The middle housing of a servo motor: it holds the wound stator and carries off its heat. Datum: front face and axis; angles from +x seen from behind, top at 90°.
- Length 110. It continues the neighbours' outline: 80 square, arms 50 wide, hollow corners R9.
- Stator: 74.1 across, steel, from 15 to 87; its windings reach a radius of 35.6. It must not turn under 9.55 N m, from cold to 100 °C.
- A 3 x 5 pin at station 83, 255°, enters a stator groove from a radius of 35.8.
- Spigots of 73.96, 5 long, with O-rings, enter both ends.
- Screws at a radius of 41.5. Front: M4 at 30, 120, 210, 300°, 8 deep. Rear: M4 at 60, 150, 240, 330°, 9.3 deep; M3 at 30 and 210°, 7.5 deep.
- Top socket at station 96: tail 13.5 x 5.5; M2 screws 11 to each side, 2.5 deep.
- IP67; 6,000 a year.

The outline is constant over the length, so I extrude it in 6063-T6, saw it and bore it to 74. The wall is 3.0 at the middle of each side and 2.1 at the hollows.

The stator is shrunk in, 0.1 tight. At 100 °C the aluminium has outgrown it by 0.07, so 0.03 is left; the pin, pressed into a 2.98 hole, then takes the torque. For a stop I leave a land 72 across and 7 long. Its radius of 36 clears the windings by 0.4 and still catches the steel. An undercut behind it lets the stack sit flat, and leaves 1.8 of wall at the hollows.

The M4 threads are 11 deep and the M3 threads 9. The M2 holes stop 3.7 down in a wall of over 4, so no water passes their screws. The lead slot is 14 x 6, a quarter millimetre round the socket's tail. Both bore ends have a 0.5 lead-in for the O-rings.

CAD program (CadQuery, mm):

```python
"""Stator frame. Its origin is on the axis in its front face, and z runs to the rear.

The names that end in _Z, and the second number of POWER_AT, are stations from the motor's mounting face, which lies 10 (FRAME_Z) ahead of that origin.
"""

import math

import cadquery as cq

BODY = 80
ARM = 50  # width of each flat side
HOLLOW_R, EDGE_R = 9, 2  # the corner hollows let a key reach the mounting bolts
FRAME_Z = 10
PLATE_Z = 120
TIE_R = 41.5  # all housing screws stand on one circle, as two mirrored pinwheels
FRONT_TIES, REAR_TIES = (30, 120, 210, 300), (60, 150, 240, 330)
LEAD_IN = 0.5
BORE = 74
TOP_GROOVE_X, TOP_GROOVE_W, TOP_GROOVE_DEPTH = 17.5, 3, 1.5
SIDE_GROOVE_Y, SIDE_GROOVE_W, SIDE_GROOVE_DEPTH = 19.3, 2.8, 1.2
FLUTES, FLUTE_R = (20, 21, 22), 0.3
TIE_THREAD, TIE_DRILL = 11, 14
LEAD_SLOT = (14, 6)
STOP_D, STOP_L = 72, 7  # a land of the extruded bore is left standing, and the stator is shrunk in against it
STOP_RELIEF = (0.3, 2)  # depth and length of the undercut before the stop
DOWEL_D, DOWEL_L, DOWEL_GRIP, DOWEL_R, DOWEL_Z, DOWEL_ANGLE = 3, 5, 0.02, 35.8, 93, 255  # clocks the stator, and takes its torque when the frame is hot
PLATE_SCREWS, PLATE_THREAD, PLATE_DRILL = (30, 210), 9, 11.5
STACK_Z = 25
POWER_AT, POWER_SCREWS = (0, 106), ((-11, 0), (11, 0))
SOCKET_HOLES = {"power": (3.1, 3.7), "brake": (4.2, 4.9), "signal": (3.9, 4.6)}  # thread and drill; all blind, so that none passes a seal by
HALF = BODY / 2


def around(r, angles):
    """Places on a circle."""
    return [(r * math.cos(math.radians(a)), r * math.sin(math.radians(a))) for a in angles]


def roof(at, y):
    """A socket's seat on top of the motor: x across, y toward the shaft end, z up."""
    return cq.Plane(origin=(at[0], y, at[1]), xDir=(1, 0, 0), normal=(0, 1, 0))


def half_section(*corners):
    """The outline to revolve, from (diameter, z) corners."""
    return cq.Workplane("XZ").polyline([(d / 2, z) for d, z in corners]).close()


def on_side(edge):
    """Whether an edge lies in one of the flat sides."""
    center = edge.Center()
    return max(abs(center.x), abs(center.y)) > HALF - 0.01


def body_bar(length):
    """The square with hollow corners that frame, plate, brake housing and cover share."""
    return (
        cq.Workplane("XY")
        .rect(BODY, ARM)
        .extrude(length)
        .union(cq.Workplane("XY").rect(ARM, BODY).extrude(length))
        .edges("|Z")
        .filter(lambda e: not on_side(e))
        .fillet(HOLLOW_R)
        .edges("|Z")
        .filter(on_side)
        .fillet(EDGE_R)
    )


def frame_bar(length):
    """The extrusion: two grooves a side, and fine flutes beside those on top and below."""
    top_grooves = (
        cq.Workplane("XY")
        .rarray(2 * TOP_GROOVE_X, BODY, 2, 2)
        .rect(TOP_GROOVE_W, 2 * TOP_GROOVE_DEPTH)
        .extrude(length)
        .edges("|Z")
        .fillet(0.6)
    )
    side_grooves = (
        cq.Workplane("XY")
        .rarray(BODY, 2 * SIDE_GROOVE_Y, 2, 2)
        .rect(2 * SIDE_GROOVE_DEPTH, SIDE_GROOVE_W)
        .extrude(length)
        .edges("|Z")
        .fillet(0.9)
    )
    bar = body_bar(length).cut(top_grooves).cut(side_grooves)
    for x in FLUTES:
        bar = bar.cut(cq.Workplane("XY").rarray(2 * x, BODY, 2, 2).circle(FLUTE_R).extrude(length))
    return bar


def pins(plane, points, radius, depth):
    """Round cutters from a plane; a negative depth runs against its normal."""
    return cq.Workplane(plane).pushPoints(points).circle(radius).extrude(depth)


length, stop = PLATE_Z - FRAME_Z, STACK_Z - FRAME_Z
mouth, relief_d, relief_l = BORE + 2 * LEAD_IN, BORE + 2 * STOP_RELIEF[0], STOP_RELIEF[1]
bore = half_section(
    (0, 0), (mouth, 0), (BORE, LEAD_IN), (BORE, stop - STOP_L), (STOP_D, stop - STOP_L), (STOP_D, stop), (relief_d, stop),
    (relief_d, stop + relief_l / 2), (BORE, stop + relief_l), (BORE, length - LEAD_IN), (mouth, length), (0, length),
).revolve(360, (0, 0, 0), (0, 1, 0))
frame = frame_bar(length).cut(bore)

# At the dowel's inner end, with its z pointing outward
dowel_x, dowel_y = around(DOWEL_R, [DOWEL_ANGLE])[0]
dowel_place = cq.Plane(origin=(dowel_x, dowel_y, DOWEL_Z - FRAME_Z), xDir=(0, 0, 1), normal=(dowel_x, dowel_y, 0))
frame = frame.cut(cq.Workplane(dowel_place).circle((DOWEL_D - DOWEL_GRIP) / 2).extrude(2 * DOWEL_L))

front = cq.Plane.named("XY")
rear = cq.Plane.named("XY", origin=(0, 0, length))
plate_screws = around(TIE_R, PLATE_SCREWS)
frame = frame.cut(pins(rear, plate_screws, 1.5, -PLATE_THREAD)).cut(pins(rear, plate_screws, 1.25, -PLATE_DRILL))
for angles, plane, way in ((FRONT_TIES, front, 1), (REAR_TIES, rear, -1)):
    ties = around(TIE_R, angles)
    frame = frame.cut(pins(plane, ties, 2, way * TIE_THREAD)).cut(pins(plane, ties, 1.65, way * TIE_DRILL))

# Lead slot and screw holes under the power socket
seat = roof((POWER_AT[0], POWER_AT[1] - FRAME_Z), HALF)
thread, drill = SOCKET_HOLES["power"]
frame = (
    frame.cut(cq.Workplane(seat).slot2D(*LEAD_SLOT).extrude(-HALF / 4))
    .cut(pins(seat, POWER_SCREWS, 1, -thread))
    .cut(pins(seat, POWER_SCREWS, 0.8, -drill))
)

result = frame
```
